When a model helicopter lands tail-low, something must touch the grass before its tail blades do, and that is this part's job. Without its battery the machine may also lean back on it.

Measure from the tail shaft, x forward and y up. The blades sweep a radius of 98 mm, and the ground lies 142 mm below the shaft when the machine stands level. The part mounts flat against the left side of the gear housing, on three M2 bolts at (17, 13.2), (25, 13.2) and (25, -13.2). A round bearing boss, 12.5 mm across, comes through at the shaft. It hangs at the far end of a long boom, so every gram there has to be balanced at the nose.

To guard the blades it must reach lower than 98 mm, yet stay off the ground in a level stance. The tip is therefore 114 mm below the shaft and 28 mm above the ground. It is swept back 51 mm, because a dropping tail meets the ground from behind.

A flat plate does this with the least work. It is routed from FR4 sheet, which is tough, springs back after a knock and needs no finish beyond broken edges. At 1.2 mm it stays light, and three windows take out material from the broad areas while leaving a frame round the edge.

The plate reaches 39 mm above the shaft. Three 2.2 mm holes take the bolts, and a 13 mm hole clears the bearing boss by 0.25 mm all round.

The model, in CadQuery:

```python
"""Vertical fin. Its origin is the tail shaft."""

import cadquery as cq

CLEAR = {2: 2.2, 2.5: 2.7, 3: 3.2}
FIN_PLATE = 1.2
CASE_BOSS = (12.5, 17.8)
CASE_BOLTS = ((17, 13.2), (25, 13.2), (25, -13.2))
FIN_OUTLINE = [(-25.5, 39, 0.5), (-4, 35.5, 30), (36.5, 10, 6), (36, -10, 10), (6.2, -53, 100), (-32, -109.5, 26), (-51.5, -114, 0.5), (-27, -54, 100), (-17.7, -22, 80), (-13.5, 8, 25)]
FIN_WINDOWS = [[(-17, 33, 1.6), (-3.5, 32, 15), (20, 17.5, 1.6), (-7.5, 17.5, 6)], [(-6, -14, 3), (-20.5, -54.5, 1.6), (1, -48.5, 7), (20.5, -14, 2)],
               [(-21, -63, 8), (-41.5, -100.5, 1.8), (-33.5, -100.5, 3), (-4.5, -59, 2.5)]]


def outline(corners):
    """A closed wire through corners (u, v, radius), ready to extrude."""
    points = [cq.Vector(u, v, 0) for u, v, _ in corners]
    face = cq.Face.makeFromWires(cq.Wire.makePolygon(points, close=True))
    for u, v, radius in corners:
        corner = cq.Workplane(obj=face).vertices(cq.selectors.NearestToPointSelector((u, v, 0)))
        face = face.fillet2D(radius, corner.vals())
    return cq.Workplane("XY").add(face.outerWire()).toPending()


FIN_HOLES = {CLEAR[2]: CASE_BOLTS}

fin = outline(FIN_OUTLINE).extrude(FIN_PLATE)
for window in FIN_WINDOWS:
    fin = fin.cut(outline(window).extrude(FIN_PLATE))
for d, places in {**FIN_HOLES, CASE_BOSS[0] + 0.5: [(0, 0)]}.items():
    fin = fin.faces(">Z").workplane(origin=(0, 0, 0)).pushPoints(places).hole(d)

result = fin
```
